Three busbars pass from one earthed switchgear panel to the next through a common window in the steel wall. Your part closes this window and insulates and steadies the bars. It must hold 42 kV for a minute and a 75 kV impulse, with a path of about 240 mm along its surface from bar to steel. In a fault a bar can push on it with about 1.4 kN.

From the window's lower front corner, measured backward and upward:

- Window: 390 × 440 mm, through two sheets of 2.5 mm.
- Bars: 10 mm thick, 80 mm high, centred at (82, 350), (312, 350) and (312, 90).
- Two M6 threads in the wall: (−18, −18) and (408, 458).

It is fitted from one side, and the bars are slid through afterwards. They are straight for at least 93 mm beyond the wall, and for 217 mm on the side from which the part is fitted. We need 800 a year, for dry rooms.

All three phases share one window, so their currents cancel and no steel closes round a single bar. One casting therefore fills it. Filled epoxy is gelled under pressure between two mould halves: it insulates, and 800 a year can carry a mould.

A flange 12 mm thick overlaps the window by 35 mm all round. On each face a sleeve follows every bar for 90 mm; beyond the wall it ends just short of where the bars may bend.

Sleeves alone would give a surface path of only 11 + 90 + 32 = 133 mm to the nearest edge of the window. A skirt round each sleeve sends the path down, up and over. For the surface 55 mm of skirt would do: 11 + 90 + 13 + 55 + 7 + 55 + 8 = 239 mm. The skirts still pass through the window, with 8 mm to spare.

Through air the way is shorter. Beyond the wall it leads over the rims of sleeve and skirt to the edge of the second sheet: with skirts of 55 mm, 15 + 43 + 51 = 109 mm. For a 75 kV impulse IEC 60071-2 gives 120 mm, so they would be 11 mm short. The skirts that pass through the window are therefore 90 mm long, level with the sleeves; that gives 15 + 24 + 86 = 125 mm through air, and 11 + 90 + 12 + 90 + 6 + 90 + 8 = 307 mm along the surface. On the other face the flange covers the edge of the window, and skirts of 55 mm are enough: 15 + 43 + 71 + 12 = 141 mm through air to the wall.

Outer faces taper by 2° so the halves can part. Each slot narrows from both mouths to the middle of the flange, where the two cores meet. There the bar has 2.5 mm of play a side, and 4 mm at the mouths, which helps it in.

CAD program (CadQuery, mm):

```python
"""Wall bushing. The three bushings of a side wall in one casting, simplified: on each face a sleeve round the bar, and a skirt round the sleeve.

The flange lies against the wall at x = 0; y runs backward and z upward, and the window's lower front corner is at y = 810, z = 1390.
"""

import cadquery as cq

STROKE, ENGAGE = 200, 20
TULIP_Y, TULIP_LENGTH = 530, 80
CONTACT_LENGTH = 72
BOX_FLOOR_Y = TULIP_Y + TULIP_LENGTH + STROKE - ENGAGE + CONTACT_LENGTH
BOX_END = 15
BOX_FLANGE = 12
BAR_Y = BOX_FLOOR_Y + BOX_END
BAR_T = 10
MAIN_W = 80
BAR_EDGE = 2
MAINS = [(BAR_Y + BAR_T, 1740), (1117, 1740), (1117, 1480)]  # front face and middle of each main bar
BUS_WINDOW = (810, 1200, 1390, 1830)
BUSHING_SCREWS = [(792, 1372), (1218, 1848)]

bars = [(y + BAR_T / 2, z) for y, z in MAINS]
y0, y1, z0, z1 = BUS_WINDOW


def drafted(x, length, clear, draft):
    section = (
        cq.Sketch()
        .rect(BAR_T + 2 * clear, MAIN_W + 2 * clear)
        .vertices()
        .fillet(clear + BAR_EDGE)
    )
    plane = cq.Plane(origin=(x, 0, 0), xDir=(0, length, 0), normal=(length, 0, 0))
    sleeve = cq.Workplane(plane).placeSketch(section).extrude(abs(length), taper=draft)
    sleeves = cq.Workplane("XY")
    for y, z in bars:
        sleeves.add(sleeve.translate((0, y, z)))
    return sleeves


part = (
    cq.Workplane("YZ", origin=(-BOX_FLANGE, (y0 + y1) / 2, (z0 + z1) / 2))
    .rect(y1 - y0 + 70, z1 - z0 + 70)
    .extrude(BOX_FLANGE)
    .edges("|X")
    .fillet(15)
)
for face, way, skirt in ((0, 1, 90), (-BOX_FLANGE, -1, 55)):  # longer through the window, for 125 through air to the steel
    part = (
        part.union(drafted(face, way * skirt, 42, 2))
        .cut(drafted(face + way * skirt, -way * skirt, 33, 2))
        .union(drafted(face, way * 90, 18, 2))
    )
for face, way in ((0, 1), (-BOX_FLANGE, -1)):
    part = part.cut(drafted(face + way * 90, -way * (90 + BOX_FLANGE / 2), 4, 0.9))  # 2.5 clear of the bar at the waist

screws = (
    cq.Workplane("YZ", origin=(-BOX_FLANGE, 0, 0))
    .pushPoints(BUSHING_SCREWS)
    .circle(6.6 / 2)
    .extrude(BOX_FLANGE)
)

result = part.cut(screws)
```
